- Shields the guides and belt of a robot's lifting axis from glue. Datum: x from the housing's middle, z from its lower end; y 0 is the housing's front, forward positive.
- It lies on two end plates at y 0, z 0 to 8 and 280 to 288. Each has M3 threads 7.5 deep at x ±15, mid-thickness.
- The housing's side walls have inner faces at x ±44.5.
- Two arms of the moving slide pass beside it, at x 36.5 to 43.5 on both sides, over the whole stroke.
- A plate on those arms travels in front, from y 9. A carriage travels behind, from y -16.
- A finger may push the middle with 20 N.
- 300 a year.

The cover has to fill the space between two moving arms, so it is a flat strip 71 mm wide, with 1 mm of clearance to each arm. It is 288 mm long and lies on both end plates. Laser-cut 5052-H32 sheet needs no tool and no bend.

Stiffness sets the thickness, because the strip is free for 280 mm between its screws. At 2 mm, 20 N in the middle bends it by 20 x 280³ / (48 x 70,000 x 47.3) = 2.8 mm, and the carriage is 16 mm behind. A 1 mm sheet would have only an eighth of that bending stiffness.

Four 3.4 mm holes take M3 button screws. With their heads, the cover reaches less than 4 mm forward, well short of the moving plate.

The model, in FreeCAD:

```python
"""Z cover. Here the housing's lower end is at z = 296, its front at y = 0, and forward is -y."""

import FreeCAD as App
import Part
from FreeCAD import Vector

Z_MIDDLE = 427
Z_ENDS = (-123, 149)
Z_CAP_T = 8
Z_COVER_W, Z_COVER_T, Z_COVER_SCREW = 71, 2, 15
FRONT = Vector(0, -1, 0)
BOTH = (-1, 1)
CLEARANCE = {3: 3.4, 4: 4.5, 5: 5.5, 6: 6.6}

Z_TOP, Z_BOTTOM = Z_MIDDLE + Z_ENDS[1], Z_MIDDLE + Z_ENDS[0]
Z_COVER_SCREWS = [(i * Z_COVER_SCREW, z) for i in BOTH for z in (Z_BOTTOM - Z_CAP_T / 2, Z_TOP + Z_CAP_T / 2)]

cover = Part.makeBox(
    Z_COVER_W,
    Z_COVER_T,
    Z_TOP - Z_BOTTOM + 2 * Z_CAP_T,
    Vector(-Z_COVER_W / 2, -Z_COVER_T, Z_BOTTOM - Z_CAP_T),
)
corners = [e for e in cover.Edges if e.BoundBox.YLength > Z_COVER_T / 2]
cover = cover.makeFillet(1, corners)

holes = [Part.makeCylinder(CLEARANCE[3] / 2, Z_COVER_T, Vector(x, 0, z), FRONT) for x, z in Z_COVER_SCREWS]
cover = cover.cut(holes)

result = cover
Part.show(result)
```
